Across the mouth of a pool robot's basket, one part ties the two side arms together, gives the latch something to hold and stops the basket when it is pushed in. From centreline, midships (y astern) and keel, in mm: the arms' tops lie at z 126.2, with screws at (±103, -203) and 3 mm pegs at (±103, -186). The latch's hook is 8 wide; it comes up from below and bears at y -185, pulling with 70 N because the robot is carried by its basket. The hull's front edge is at y -177 and should be met after 0.5 mm of overtravel. Above, the deck's edge is at z 151 out to x ±56, then falls by 0.324 per mm, to z 140 at x ±90; a hand works just ahead of y -199. Expect sun, pool water and 5 to 50 °C.

The hook pulls in the middle of a 206 mm span, so this is a beam: 70 × 206 / 4 = 3,600 N mm. I injection mould it in PBT with 30% glass, gated at one end so that the fibres lie along the span.

The foot is a flat 2.5 mm thick with a window for the hook, 10.4 wide. The keeper behind the window is 7.5 deep and a strip of 3.1 remains in front. On those two alone (1,090 mm⁴, outer edge at 11.1 mm) the stress is 37 MPa. An upright wall on the front edge, 180 long, lowers it further; it ends 1.6 mm under the deck's edge, 1.8 mm where that slopes, and has two gussets a side and rows of slots.

The foot's rear edge ends at y -177.5 and is the stop. Slots fit the pegs closely fore and aft but leave play sideways, so the arms' spacing may vary.

The model, in CadQuery:

```python
"""Mouth grille. The black slotted bridge behind the handle; its foot is the latch's keeper and the drawer's stop."""

import cadquery as cq

WALL = 2.5
FINE_DRAFT = 0.6
SEAM_Z = 96                                   # deck meets hull
ARCH_Z, ARCH_SLOPE, NOTCH_X = 169.3, 0.324, 128.5
GABLE_Z = 151
BRIDGE_Y = -177
CLEAR = 3.4
BASKET_X = 110
BASKET_TOP = 126.2
ARM_X = 103
ARM_SCREWS_Y = (-203, -217)
GRIP_GAP = 1.6
OVERTRAVEL = 0.5                                          # from latched until the grille's foot meets the hull's front edge
GRILLE_Y, KEEPER_Y, KEEPER_END_Y, GRILLE_PEG_Y, GRILLE_PEG_D = -196.3, -185, BRIDGE_Y - OVERTRAVEL, -186, 3
GRILLE_RIBS = (0, 36, 61, 78)
HOOK_HALF = 4


def arch_z(x):
    return ARCH_Z - abs(x) * ARCH_SLOPE


def symmetric(half):
    """The corners of the right half, then their mirror images on the way back."""
    return list(half) + [(-x, y) for x, y in reversed(half) if x]


def arch(inset=0.0):
    """The opening in the bow through which the drawer leaves, in (x, z)."""
    return symmetric([(NOTCH_X, SEAM_Z - 20), (NOTCH_X, arch_z(NOTCH_X) - inset), (0, ARCH_Z - inset)])


top = BASKET_TOP + WALL

foot = (
    cq.Workplane("XY", origin=(0, 0, BASKET_TOP))
    .polyline(symmetric([
        (BASKET_X, KEEPER_END_Y),
        (BASKET_X, ARM_SCREWS_Y[0] - 5),
        (ARM_X - 6, ARM_SCREWS_Y[0] - 5),
        (ARM_X - 6, GRILLE_Y),
    ]))
    .close()
    .extrude(WALL)
    .edges("|Z").edges(">>Y[1]").fillet(1)
    .edges("|Z").edges("<Y or >Y").fillet(3)
)

opening = cq.Workplane("XZ", origin=(0, -160, 0)).polyline(arch(GRIP_GAP + 0.2)).close().extrude(140)
wall = (
    cq.Workplane("XY", origin=(0, GRILLE_Y + WALL / 2, top))
    .rect(180, WALL)
    .extrude(GABLE_Z - GRIP_GAP - top, taper=FINE_DRAFT)
    .intersect(opening)
)
grille = foot.union(wall)

# Gussets, the latch's window with its lead-in, screw holes, and slots for the basket's pegs
gusset = (
    cq.Workplane("YZ")
    .polyline([(GRILLE_Y + 1, top), (KEEPER_END_Y - 1, top), (GRILLE_Y + 1, top + 14)])
    .close()
    .extrude(80, both=True)
)
for x in GRILLE_RIBS[1:3]:
    for side in (1, -1):
        rib = cq.Workplane("XY", origin=(side * x, GRILLE_Y, top)).rect(1.5, 40).extrude(15, taper=FINE_DRAFT)
        grille = grille.union(rib.intersect(gusset))

window_y = GRILLE_Y + WALL + 0.6
window = (
    cq.Workplane("XY", origin=(0, (window_y + KEEPER_Y) / 2, BASKET_TOP))
    .rect(2 * (HOOK_HALF + 1.2), KEEPER_Y - window_y)
    .extrude(WALL)
)
lead_in = (
    cq.Workplane("YZ")
    .polyline([(KEEPER_END_Y - 1, BASKET_TOP), (KEEPER_END_Y, BASKET_TOP), (KEEPER_END_Y, BASKET_TOP + 0.8)])
    .close()
    .extrude(6, both=True)
)
screw_holes = (
    cq.Workplane("XY", origin=(0, 0, BASKET_TOP))
    .pushPoints([(ARM_X, ARM_SCREWS_Y[0]), (-ARM_X, ARM_SCREWS_Y[0])])
    .circle(CLEAR / 2)
    .extrude(WALL)
)
grille = grille.cut(window).cut(lead_in).cut(screw_holes)

for side in (1, -1):
    peg_slot = (
        cq.Workplane("XY", origin=(side * ARM_X, GRILLE_PEG_Y, BASKET_TOP))
        .rect(GRILLE_PEG_D + 1.5, GRILLE_PEG_D + 0.15)
        .extrude(WALL)
        .edges("|Z").fillet(GRILLE_PEG_D / 2)
    )
    grille = grille.cut(peg_slot)

    for a, b in zip(GRILLE_RIBS, GRILLE_RIBS[1:]):
        for z in (133.5, 142.5):
            if z + 5 < arch_z(b - 2):
                slot = (
                    cq.Workplane("XZ", origin=(side * (a + b) / 2, GRILLE_Y + 3, z))
                    .rect(b - a - 4, 4.5)
                    .extrude(63)
                    .edges("|Y").fillet(1.5)
                )
                grille = grille.cut(slot)

result = grille
```
